This part carries a conveyor tower on top of a robot's base: 480 N with its load, at worst all on the two feet at one end. With x and y from the robot's middle, four posts of 20 mm diameter with M8 threads support it at (90, −70), (90, 90), (−90, −70) and (−90, 56). The tower's feet take M6 screws at (±138, ±130), and a plastic cover rests on top with M4 at (±176, ±110). Six electrical boxes also stand on it, with M4 at (−70, 36), (−70, −56), (40, 0), (−20, 0), (22, 126), (−38, 126), (62, 144), (62, 66), (115, 34), (55, 34), (109, −115) and (67, −115). Cable bundles up to 30 mm thick pass near (0, 70) and (75, −30). Below, toward the front, the plugs of the base's controller stand in a row 85 mm long about (0, −89). The cover leaves 430 x 500 mm inside. The robot is lifted by hand, so mass counts. We build 200 a year.

The longest way from a foot to its post is 88 mm. With half the 480 N on that foot the moment is 240 × 88 = 21 N m, and over a strip 100 mm wide a 6 mm plate sees 35 MPa. Aluminium 6061 carries that easily at a third of steel's mass.

The threads decide the thickness: 6 mm gives the M6 screws one diameter, so feet, cover and boxes all screw straight into the plate, from above and without nuts.

It is a flat laser-cut sheet, 372 x 340 mm with R40 corners, just wide enough to keep 8 mm of metal outside the cover's screws. The posts get 9 mm clearance holes. Two 40 mm holes take rubber grommets for the cable bundles, and there is a 90 x 40 mm window near the front. The threads are drilled and tapped in a jig.

The model, in CadQuery:

```python
"""Deck."""

import math
import cadquery as cq

CLEAR = {3: 3.4, 4: 4.5, 5: 5.5, 6: 6.6, 8: 9.0}
COVER_SCREWS = [(x, y) for x in (-176, 176) for y in (-110, 110)]
POST_X = 90
POSTS = [(POST_X, -70), (POST_X, 90), (-POST_X, -70), (-POST_X, 56)]  # the last lies ahead of the motor in the tower, so that a key reaches its screw from above
DECK, DECK_T = (372, 340, 40), 6
DECK_HOLES, DECK_HOLE = [(0, 70), (75, -30)], 40  # for power and buttons, for signals
DECK_WINDOW = (90, 40, (0, -92))  # over the plugs of the controller in the base
CONVERTER_EARS = 60
TERMINAL_EARS = 60
FUSE_EARS = 78
FUSE_AT = [(62, 105, 90)]
JUNCTION_AT = [(10, 0, 0), (-8, 126, 0)]  # terminal blocks for the tote sensors and for the controls
RELEASE_AT = [(85, 34, 0)]  # the brake release's own converter
SOUNDER_EARS = 42
SOUNDER_AT = [(88, -115, 0)]
DRIVER_EARS = 92
BELT_DRIVER_AT = [(-70, -10, 90)]
FRAME_SCREWS = [(138, y) for y in (-130, 130)]


def polar(r, degrees):
    return r * math.cos(math.radians(degrees)), r * math.sin(math.radians(degrees))


def ears(places, apart):
    """The two screws of each bought box."""
    return [(x + k * polar(apart / 2, turn)[0], y + k * polar(apart / 2, turn)[1]) for x, y, turn in places for k in (1, -1)]


DECK_UNIT_SCREWS = (ears(BELT_DRIVER_AT, DRIVER_EARS) + ears(JUNCTION_AT, TERMINAL_EARS) + ears(FUSE_AT, FUSE_EARS)
                    + ears(RELEASE_AT, CONVERTER_EARS) + ears(SOUNDER_AT, SOUNDER_EARS))


def rounded_plate(width, height, radius):
    return cq.Workplane("XY").rect(width, height).extrude(-DECK_T).edges("|Z").fillet(radius)


def make_deck():
    window = rounded_plate(*DECK_WINDOW[:2], 12).translate((*DECK_WINDOW[2], 0))
    return (
        rounded_plate(*DECK)
        .cut(window)
        .pushPoints(DECK_HOLES).hole(DECK_HOLE)
        .pushPoints(POSTS).hole(CLEAR[8])
        .pushPoints([(k * x, y) for k in (1, -1) for x, y in FRAME_SCREWS]).hole(6)
        .pushPoints(COVER_SCREWS + DECK_UNIT_SCREWS).hole(4)
    )


result = make_deck()
```
